A hobby servo's gear train needs a wheel that takes torque from one pinion and hands it to another fixed in its own centre. The driver has 11 teeth of module 0.4, 20°, shifted +0.35, on an axis 9.0 mm away, and must be slowed about 3.1 times; the carried pinion has 13 teeth of module 0.4, shifted +0.5, trimmed to 5.4 mm over the tips and 4.6 mm at the root, and enters from above. With the gear upside down and the wheel's lower face as z = 0, neighbours leave room from z = -0.1 to 2.5 mm, a 7 mm hub turns 11 mm from the axis, the torque is 0.33 N m at stall and a third of that in steady work, in grease, and 100,000 are wanted each year.

At 9.0 mm centres an 11-tooth driver of module 0.4 leaves 34 teeth, a ratio of 3.09. A shift of -0.35 answers the driver's and keeps the centre distance standard. The tips come to 14.12 mm, which clears the hub by 0.44 mm.

The teeth take 0.33 N m / 6.8 mm = 49 N. On a face 2.0 mm wide that means about 1,300 MPa on the flanks, too much for brass. The wheel is 16MnCr5, turned, broached, hobbed and then case hardened. The 2.0 mm width leaves 0.5 mm to the neighbour above.

The centre hole repeats the pinion's teeth, so the torque passes by shape. It is 5.38 mm across, a press of 0.02 mm on the trimmed tips, with slight play across each tooth. Inside it measures 4.7 mm and stays clear of the pinion's root. A 0.3 mm chamfer on the upper face leads the pinion in.

CAD program (FreeCAD, mm):

```python
"""Third wheel."""

import FreeCAD as App
import Part
from FreeCAD import Vector
from math import acos, cos, degrees, pi, radians, sin, tan

LEAD_IN = 0.3


class Gear:
    def __init__(self, module, teeth, shift):
        self.module = module
        self.teeth = teeth
        self.shift = shift


PRESSURE_ANGLE = 20
WHEEL_3 = Gear(0.4, 34, -0.35)
PINION_3 = Gear(0.4, 13, 0.5)
BACKLASH = 0.02  # off the thickness of each tooth; the moulds of the servo's plastic case, which holds the shafts, are tuned until their centres hold 0.03


def tip_d(gear):
    return gear.module * (gear.teeth + 2 + 2 * gear.shift)


def root_d(gear):
    return gear.module * (gear.teeth - 2.5 + 2 * gear.shift)


WHEEL_3_T = 2.0
STUB_3_D = 5.4
WHEEL_3_HOLE = 4.7
STUB_PRESS = 0.02
STUB_PLAY = 0.01


def polar(r, angle):
    return Vector(r * cos(angle), r * sin(angle), 0)


def half_tooth(gear, r, play=0):
    """Half the angle that an involute tooth fills at radius r, thickened by play."""
    pressure = radians(PRESSURE_ANGLE)
    pitch_r = gear.module * gear.teeth / 2
    thickness = gear.module * (pi / 2 + 2 * gear.shift * tan(pressure)) - BACKLASH + play
    roll = acos(min(1, pitch_r * cos(pressure) / r))
    return thickness / (2 * pitch_r) + tan(pressure) - pressure - tan(roll) + roll


def spline(points):
    curve = Part.BSplineCurve()
    curve.interpolate(points)
    return curve.toShape()


def toothed(gear, outside_d=None, inside_d=None, play=0):
    """Outline of a spur gear with one tooth on +X, between two diameters."""
    tip, root = (outside_d or tip_d(gear)) / 2, (inside_d or root_d(gear)) / 2
    radii = [root + (tip - root) * k / 4 for k in range(5)]
    step = 2 * pi / gear.teeth
    rising = [polar(r, -half_tooth(gear, r, play)) for r in radii]
    falling = [polar(r, half_tooth(gear, r, play)) for r in reversed(radii)]
    tooth = [
        spline(rising),
        Part.Arc(rising[-1], Vector(tip, 0, 0), falling[0]).toShape(),
        spline(falling),
        Part.Arc(falling[-1], polar(root, step / 2), polar(root, step - half_tooth(gear, root, play))).toShape(),
    ]
    outline = [
        edge.rotated(Vector(0, 0, 0), Vector(0, 0, 1), degrees(n * step))
        for n in range(gear.teeth)
        for edge in tooth
    ]
    return Part.Face(Part.Wire(outline))


def mouth(d, lead=LEAD_IN):
    """The lead-in of a bore that runs from z = 0 along +Z."""
    return Part.makeCone(d / 2 + lead, d / 2, lead)


def stub_hole(pinion, stub_d, hole_d, top):
    """The toothed hole of a wheel; the pinion enters at top."""
    hole = toothed(pinion, stub_d - STUB_PRESS, hole_d, STUB_PLAY).extrude(Vector(0, 0, top))
    funnel = mouth(hole_d).rotated(Vector(0, 0, 0), Vector(1, 0, 0), 180).translated(Vector(0, 0, top))
    return hole.fuse(funnel)


gear = WHEEL_3
thickness = WHEEL_3_T
pinion = PINION_3
stub_d = STUB_3_D
hole_d = WHEEL_3_HOLE

wheel = toothed(gear).extrude(Vector(0, 0, thickness))
wheel = wheel.cut(stub_hole(pinion, stub_d, hole_d, thickness))

result = wheel
Part.show(result)
```
